When someone lifts a pool cleaner by its hose, the swivel must not pull apart. Design the piece that keeps the turning spigot in its nut against a 50 N pull.

Zero is the lower face of a ledge inside the nut, and depths run down from it. The ledge has a 32.5 mm bore. Below it the nut is 35.3 mm clear, widening slightly downward. The spigot is ASA. Its tail comes down through the ledge, steps in from 31.7 to 30.1 mm diameter at 0.8 mm depth, and ends at 9 mm. The next fixed part begins at 10 mm.

Your piece goes on last, from below, through the nut, and stays for good. It turns with the spigot and must not rub the nut's wall. Water flows through the tail's bore, which must stay open. Conditions are wet and chlorinated. Quantity: 30,000 a year.

There is no room for a screw or a clip between tail and nut, so the piece is a plain ring cemented onto the tail. ASA on ASA takes solvent cement.

It is 34.2 mm across, which leaves 0.55 mm to the nut where that is narrowest, and laps the 32.5 mm ledge by 0.85 mm, or 0.25 mm at the gate's flat. A 50 N pull on that 85 mm² is 0.6 MPa.

The gap to the nut has to exceed the tail's own play. The tail has (32.5 − 31.7) / 2 = 0.4 mm to the ledge's bore, so when the hose pulls it askew the ledge stops it before the ring reaches the wall. A ring 34.8 mm across would lap the ledge further, but with only about 0.25 mm to the nut it would touch the wall first, 0.15 mm too soon. With the tail hard over, the flat can come off the ledge for about 4 mm of the rim, and the rest carries the pull.

The ring is 8.2 mm long and covers the tail from its step to its end. The ring's bevel takes 0.3 mm of that and the bevel on the tail's end 0.5 mm, so the cement works over π × 30.2 × 7.4 = 702 mm², at 0.07 MPa. The step stops the ring 0.8 mm below the ledge, which sets the swivel's end play without a gauge. The bore tapers with the tail and leaves about 0.05 mm for cement. A bevel at its top leaves room for what is squeezed out. The rim has a shallow flat for the gate, so its stub cannot rub the nut.

CAD program (CadQuery, mm):

```python
"""Retaining ring.

z runs up the spigot's axis. The ledge's lower face, the brief's zero, is at z = 349 (NUT_STEP); a depth d lies at z = 349 - d.
"""

from math import radians, tan
import cadquery as cq

NUT_STEP = 349
TAIL_END = 340
END_PLAY = 0.8
RETAINER_R, RETAINER_BORE_R = 17.1, 15.1              # the rim clears the nut even when the tail leans on the ledge's bore
GATE_FLAT = 0.6                                       # on the ring's rim: the gate's vestige lies within it


def slope(angle):
    return tan(radians(angle))


# It is cemented over the spigot's tail, up to the step
top = NUT_STEP - END_PLAY
ring = (
    cq.Workplane("XZ")
    .polyline([
        (RETAINER_BORE_R - 0.05, TAIL_END),
        (RETAINER_R - 0.8, TAIL_END),
        (RETAINER_R - 0.08, TAIL_END + 1),
        (RETAINER_R, top),
        (RETAINER_BORE_R + 0.25, top),
        (RETAINER_BORE_R + 0.025, top - 0.3),
    ])
    .close()
    .revolve(360, (0, 0, 0), (0, 1, 0))
)

# The gate's flat leans inward towards the tail's end
flat_x = RETAINER_R - GATE_FLAT
low, high = TAIL_END - 1, top + 1
gate = (
    cq.Workplane("XZ")
    .polyline([
        (flat_x + slope(0.6) * (low - top), low),
        (RETAINER_R + 1, low),
        (RETAINER_R + 1, high),
        (flat_x + slope(0.6) * (high - top), high),
    ])
    .close()
    .extrude(RETAINER_R, both=True)
)

result = ring.cut(gate)
```
